The vehicle's tilting camera needs an arm to join it to its actuator. Use the tilt axis and the actuator's output face as datums.

The output has two M4 threads, 16 mm apart across the axis. The camera is a cylinder 50 mm across and 66 mm long. Its own axis crosses the tilt axis at a right angle, 36 mm out from the output face, with the crossing at mid-length so that it balances. On its underside are two M5 threads, 26 mm apart along the camera and centred on the tilt axis.

It swings 90 degrees up and down at 30 degrees a second, under a deck, so stay within 50 mm of the tilt axis. The camera weighs about 0.3 kg; allow for a 50 N knock on it. Sea water. We build 12 a year.

The arm has two faces at right angles: one on the output, one under the camera. At twelve a year I print that L in PA12 powder, which stands sea water and adds little weight to swing.

Both legs are 6 mm thick. The upright tapers from 42 mm at the shelf to 30 mm at the top, with rounded corners, and has two 4.5 mm holes for the output's screws. It leaves 5 mm between itself and the camera's side.

The shelf is 40 mm wide and lies 25 mm below the tilt axis, just touching the 50 mm camera, so the camera's axis meets the tilt axis. Two 5.5 mm holes take its screws.

A 50 N knock on the camera acts about 33 mm from the upright. Across its screw holes that has about 25 mm of width left, 6 mm thick: 1,650 / 150 = 11 MPa. The furthest corner is 37 mm from the tilt axis, inside the 50 mm allowed.

The part in CadQuery (millimetres):

```python
"""Camera arm. Z is the tilt axis, and Y is up when the camera is level.

z = 0 is the front of the actuator's case: the output's face lies at z = 14 (OUTPUT_L), the camera's axis at z = 50 (TILT_FACE).
"""

import cadquery as cq

CLEAR = {3: 3.4, 4: 4.5, 5: 5.5, 6: 6.6, 8: 9, 10: 11}
EYE_D = 50
EYE_PITCH = 26
TILT_FACE = 50
OUTPUT_PITCH = 16

OUTPUT_L = 14

shelf = -EYE_D / 2

plate = (
    cq.Workplane("XY", origin=(0, 0, OUTPUT_L))
    .polyline([(-21, shelf - 6), (21, shelf - 6), (15, 14), (-15, 14)])
    .close()
    .extrude(6)
    .edges("|Z and >Y")
    .fillet(12)
    .faces(">Z")
    .workplane(origin=(0, 0, OUTPUT_L + 6))
    .rarray(OUTPUT_PITCH, 1, 2, 1)
    .hole(CLEAR[4])
)

wall = (
    cq.Workplane("XZ", origin=(0, shelf, 0))
    .polyline([(-20, OUTPUT_L + 3), (20, OUTPUT_L + 3), (20, TILT_FACE + 9), (-20, TILT_FACE + 9)])
    .close()
    .extrude(6)
    .edges("|Y and >Z")
    .fillet(8)
    .faces("<Y")
    .workplane(origin=(0, shelf - 6, TILT_FACE))
    .rarray(EYE_PITCH, 1, 2, 1)
    .hole(CLEAR[5])
)

result = plate.union(wall)
```
